- Holds three AAA cells in the belly of a walking toy, wired in series.
- Datum: middle of the bay's rim; x rearward, y across, z up into the body.
- Cells: up to 10.5 × 44.5 mm, lying along x, alternating in direction. Each has a spring, 3.9 mm long when fitted, pushing with about 5 N.
- Contact plates: 0.4 mm thick, 10.2 mm high, with small barbs on their edges. Two bridges are 22.2 mm wide and two terminals 10.4 mm. The terminals have 3.2 mm solder tabs pointing up.
- Chassis pocket: x from -26.9 to 39.2, y ±20.7, 12.7 mm high. Fixing points on both flanks at x = 15, z = 2.4, up to y = ±22.7.
- A door under the rim closes with an M2 screw at x = 31.5. Its nut is 4 mm across flats and 1.6 mm high; a 4 mm washer, 0.5 mm thick, sits on the screw.
- The gearbox passes 3.8 mm above the rim there.
- Cells get changed often.
- 100,000 a year.

Contacts set the bay's size. A typical cell, its spring, a contact emboss and two plates add up to 44.3 + 3.9 + 0.4 + 0.8 = 49.4 mm, and a longer cell presses its spring a little further. Three cells at 11.8 mm pitch with 10.4 mm plates need 34.0 mm across, so the bay is 34.2 mm wide.

I mould the tray in ABS as an open box with 1.3 mm walls, 12 mm high in all, which stays under the pocket's roof. The plates push in from the open side. Lips 1.1 mm thick and 1.2 mm ribs hold them upright against the end walls, and their barbs bite into the plastic. Slots in the roof let the solder tabs through to the wires.

A flange of 40.8 mm width runs back past the bay to carry the door's nut. The nut drops into a hexagon pocket from above, and the gearbox closes that pocket with 0.3 mm to spare. A recess under it takes the washer.

A boss on each flank, 45.4 mm over the two ends, has a screw pilot, so the chassis holds the tray from both sides.

A cell put in backwards is charged by the other two and can leak or burst, and a plain roof wouldn't show which way each one goes. So the roof has a plus and a minus over the ends of each cell, 5 mm long with 1 mm strokes and sunk 0.3 mm, which leaves 1.0 mm of roof: plus to the rear for the outer two cells, to the front for the middle one. The mould's core forms them along its pull.

The model, in CadQuery:

```python
"""Battery tray."""

import math
import cadquery as cq

DRAFT = 1
PLAY = 0.1
GAP = 0.3
PILOT_D = 1.8
BOSS_D = 5
BELLY = -10.5
WELL_Z = 26
CELL_SPRING = (0.5, 6, 3, 8, 3.9)
TRAY_SCREW = (-36, -5.8)
TRAY_HALF = 22.7
BELLY_WALL = 2
BAY_X, BAY_Y = -51, BELLY + BELLY_WALL + GAP
CELL_LENGTH = 44.3
CELL_PITCH = 11.8
CONTACT_T = 0.4
PIP = (4, 0.4)  # an emboss, across and high: it centres a spring, or meets a cell's plus
BAY_LENGTH, BAY_WIDTH, BAY_DEPTH, BAY_WALL = CELL_LENGTH + CELL_SPRING[4] + PIP[1] + 2 * CONTACT_T, 34.2, 10.7, 1.3
CELL_RIB = 1.2
CONTACT_LIP = (1.1, 2.3)
BAY_FLANGE, SHELF_END, DOOR_SCREW_X = 20.4, 38.6, 31.5
NUT, RETAINER = (4, 1.6), (2, 4, 0.5)  # ISO 4032 M2, and the washer that keeps the door's screw captive
TAB = (3.2, 4.6, 1.1)
SIGN, SIGN_X = (5, 1, 0.3), 18  # a plus or minus in the roof: its strokes' length, width and depth, and its way from the middle


def loss(height, draft=DRAFT):
    return abs(height) * math.tan(math.radians(draft))


def slab(width, height, x, y, z0, z1):
    """A rectangular block from z0, narrowing by its draft to z1."""
    less = 2 * loss(z1 - z0, DRAFT / 2)
    return (
        cq.Workplane("XY", origin=(x, y, z0))
        .rect(width, height)
        .workplane(offset=z1 - z0)
        .rect(width - less, height - less)
        .loft(ruled=True)
    )


TRAY_SCREW_AT = (TRAY_SCREW[0] - BAY_X, TRAY_SCREW[1] - BAY_Y)
TERMINALS = [(1, CELL_PITCH), (-1, -CELL_PITCH)]  # end and place across: plus, minus
CELLS = [(1, CELL_PITCH), (-1, 0), (1, -CELL_PITCH)]  # the way its plus points, and its place across

end, (screw_x, screw_z) = BAY_LENGTH / 2, TRAY_SCREW_AT
lip = end - CONTACT_T - PLAY / 2
foot_length = BAY_LENGTH + 2 * loss(BAY_DEPTH, DRAFT / 2)
foot_width = BAY_WIDTH + 2 * loss(BAY_DEPTH, DRAFT / 2)

outline = cq.Sketch().rect(foot_length + 2 * BAY_WALL, foot_width + 2 * BAY_WALL).vertices().fillet(BAY_WALL)
shell = cq.Workplane("XY").placeSketch(outline).extrude(BAY_DEPTH + BAY_WALL, taper=DRAFT / 2)
flange = (
    cq.Workplane("XY", origin=((SHELF_END - end - BAY_WALL - GAP) / 2, 0, 0))
    .rect(SHELF_END + end + BAY_WALL + GAP, 2 * BAY_FLANGE)
    .extrude(BAY_WALL)
    .edges("|Z")
    .fillet(2)
)
bosses = cq.Workplane("XY", origin=(screw_x, 0, 0)).rect(BOSS_D, 2 * TRAY_HALF).extrude(screw_z + 2.3, taper=DRAFT / 2)
bay = cq.Workplane("XY").rect(foot_length, foot_width).extrude(BAY_DEPTH, taper=DRAFT / 2)
tray = shell.union(flange).union(bosses).cut(bay)

for side in (1, -1):
    # At one end the rib holds the bridge; at the other it parts bridge and terminal.
    x0, x1 = -side * (lip - PLAY), side * (end + 0.5)
    tray = tray.union(slab(abs(x1 - x0), CELL_RIB, (x0 + x1) / 2, side * CELL_PITCH / 2, BAY_DEPTH, 2))
    for way in (1, -1):
        for y, width in ((CELL_PITCH / 2, 3), (BAY_WIDTH / 2, 2)):
            tray = tray.union(
                slab(CONTACT_LIP[0], width, way * (lip - CONTACT_LIP[0] / 2), side * y, BAY_DEPTH, BAY_DEPTH - CONTACT_LIP[1])
            )

tray = tray.cut(
    cq.Workplane("XY", origin=(0, 0, BAY_DEPTH - 1))
    .pushPoints([(way * (end - 0.55), y) for way, y in TERMINALS])
    .rect(1.1, TAB[0] + 0.6)
    .extrude(3)
)

# Signs over the ends of each cell: the second stroke makes the plus.
roof = cq.Workplane("XY", origin=(0, 0, BAY_DEPTH - PLAY))
tray = tray.cut(
    roof.pushPoints([(x, y) for _, y in CELLS for x in (SIGN_X, -SIGN_X)])
    .rect(SIGN[0], SIGN[1])
    .extrude(PLAY + SIGN[2])
)
tray = tray.cut(
    cq.Workplane("XY", origin=(0, 0, BAY_DEPTH - PLAY))
    .pushPoints([(way * SIGN_X, y) for way, y in CELLS])
    .rect(SIGN[1], SIGN[0])
    .extrude(PLAY + SIGN[2])
)

tray = tray.union(
    cq.Workplane("XY", origin=(DOOR_SCREW_X, 0, BAY_WALL))
    .circle(3.5)
    .polygon(6, (NUT[0] + PLAY / 2) / math.cos(math.pi / 6))
    .extrude(NUT[1] + 0.6)  # the gearbox closes the pocket
)
door_screw = cq.Workplane("XY", origin=(DOOR_SCREW_X, 0, -1))
tray = tray.cut(door_screw.circle(2.3 / 2).extrude(4))
tray = tray.cut(
    cq.Workplane("XY", origin=(DOOR_SCREW_X, 0, -1)).circle((RETAINER[1] + 0.6) / 2).extrude(1 + RETAINER[2])
)

pilot_start = BAY_WIDTH / 2 - PLAY
pilot = (
    cq.Workplane("XZ", origin=(screw_x, -pilot_start, screw_z))
    .circle(PILOT_D / 2)
    .extrude(WELL_Z - pilot_start)
)
tray = tray.cut(pilot).cut(pilot.mirror("XZ"))

result = tray
```
